In a pressure washer's unloading valve, a 9 mm hardened ball shuts off the bypass from below, and we need the piece it closes against. It is held in a 12 mm bore in a brass body, in the last 5 mm before a shoulder with a 9 mm hole through it. The first 1 mm of those 5 is a lead-in that narrows from 13.2 mm. A 3 mm push rod comes down through that hole and the seat to knock the ball open by 2 mm. When open it passes 15.9 L/min of water; when shut it holds 290 bar from the ball's side. The trigger works it many times a day, and the push needed to open it should stay under 1.1 kN. Yearly need: 1,000.

The opening push grows with the bore's area, while the flow wants the bore large. At 6.5 mm the ball is held shut by 33.2 mm² × 29 MPa = 962 N, inside the limit. The ring left round the 3 mm rod is 26 mm², so the water passes at about 10 m/s.

Fast water and repeated blows would wear a soft edge, so the seat is a plain ring of stainless 420, turned, hardened, and ground outside and in. The ball closes on the edge of the bore, about 46° off its axis, where it centres itself without wedging.

The outside is 12.04 mm, a press fit in the 12 mm bore. The ring is 5 mm thick and goes in from the ball's side, so pressure pushes it onto the shoulder: 3.3 kN on 49 mm², or 66 MPa.

The model, in CadQuery:

```python
"""Ball seat."""

import cadquery as cq

BALL_SEAT = (5, 10)
BALL_SEAT_D = 12
BALL_BORE = 6.5
BALL_SEAT_FIT = BALL_SEAT_D + 0.04

bore = BALL_BORE
outside = BALL_SEAT_FIT
height = BALL_SEAT[1] - BALL_SEAT[0]

result = cq.Workplane("XY").circle(outside / 2).circle(bore / 2).extrude(height)
```
